The weld return brush on our turntable must be held firmly to the steel housing without touching it electrically. Design the piece between them.

Use the lower left of the holder's four M4 threads as origin, looking outward from the housing wall. The others are 18 mm to the right and 14 mm up. The holder's foot covers from −7 to 28.5 mm across and from −7 to 24 mm up. It stands 10 mm off the wall, and its threads are 10.5 mm deep. The wall is 5 mm steel with M5 threads at (−18, 3), (1, −18) and (20, −18). It is 23 mm high above the origin and 28.5 mm below. Its top edge is rounded with a 10 mm radius, so it is flat only up to 13 mm.

The holder is part of a welding circuit of about 100 V, and no current may pass from it to the wall. The welding cable may tug down with 200 N, acting 35 mm to the side of the holder screws' centre. Heat and spatter are near. Yearly need: 300.

Two sets of screws have to share one plate without bridging it: live ones into the holder and others into the wall. Phenolic laminate insulates, stands warmth and keeps its thickness under screws. It mills from 10 mm sheet with no tooling.

The M4 screws enter from the wall side, countersunk so that their heads end 3 mm below the surface. That gap separates them from the wall, and about 4.5 mm of laminate remains under each head. The M5 screws enter from the other side, beside and below the holder's foot. Their washers stay 6 mm away from it.

The upper two countersinks reach 21.5 mm up, 8.5 mm past the flat of the wall. Left empty they would stand open there, and spatter or grinding dust could bridge the 3 mm from a live head to the wall. So all four are filled flush with silicone sealant once the M4 screws are tight, before the plate goes on the wall. It is a neutral-cure one, as the acetic kind corrodes zinc-plated screws. To take the holder off later, dig the sealant out of the screws' sockets.

The plate is 56 mm wide and 50 mm high, with one lower corner cut off at 45 degrees and the corners rounded. The cable's tug twists the holder with 200 N × 35 mm = 7 N m. Shared by four screws 11.4 mm from their centre, that is about 150 N each. The tug itself adds 50 N down on each, so the two screws nearer the cable carry the most, about 195 N. On 4.5 mm of laminate that is 11 MPa, which it bears easily.

CAD program (build123d, mm):

```python
"""Insulator. x points right and y up, as in the brief, whose origin lies at (79, 7); z = 0 carries the holder, and z = 10 lies on the wall."""

from build123d import *

HOLDER_SCREWS = [(y, z) for y in (79, 97) for z in (7, 21)]
INSULATOR_OUTLINE = [(52, 30), (52, 0), (72, -20), (108, -20), (108, 30)]
INSULATOR_T, INSULATOR_SINK, INSULATOR_SCREWS = 10, 3, [(61, 10), (80, -11), (99, -11)]
METRIC = {3: (0.5, 3.4, 5.5, 2.5, 5.5, 2.4, 3.2, 7, 0.5), 4: (0.7, 4.5, 7, 3, 7, 3.2, 4.3, 9, 0.8), 5: (0.8, 5.5, 8.5, 4, 8, 4.7, 5.3, 10, 1),
          6: (1, 6.6, 10, 5, 10, 5.2, 6.4, 12, 1.6), 8: (1.25, 9, 13, 6, 13, 6.8, 8.4, 16, 1.6), 10: (1.5, 11, 16, 8, 16, 8.4, 10.5, 20, 2)}
PITCH, CLEAR, WASHER_T = ({d: row[k] for d, row in METRIC.items()} for k in (0, 1, 8))
SUNK_HEAD = 2.24  # ISO 10642, times the thread

with BuildPart() as plate:
    with BuildSketch() as outline:
        Polygon(*INSULATOR_OUTLINE, align=None)
        fillet(outline.vertices(), 3)
        with Locations(*INSULATOR_SCREWS):
            Circle(CLEAR[5] / 2, mode=Mode.SUBTRACT)
    extrude(amount=INSULATOR_T)
    with Locations(*[(x, y, INSULATOR_T) for x, y in HOLDER_SCREWS]):  # these heads lie deep, clear of the housing, under silicone sealant filled flush
        CounterSinkHole(CLEAR[4] / 2, SUNK_HEAD * 4 / 2 + INSULATOR_SINK, counter_sink_angle=90)

result = plate.part
```
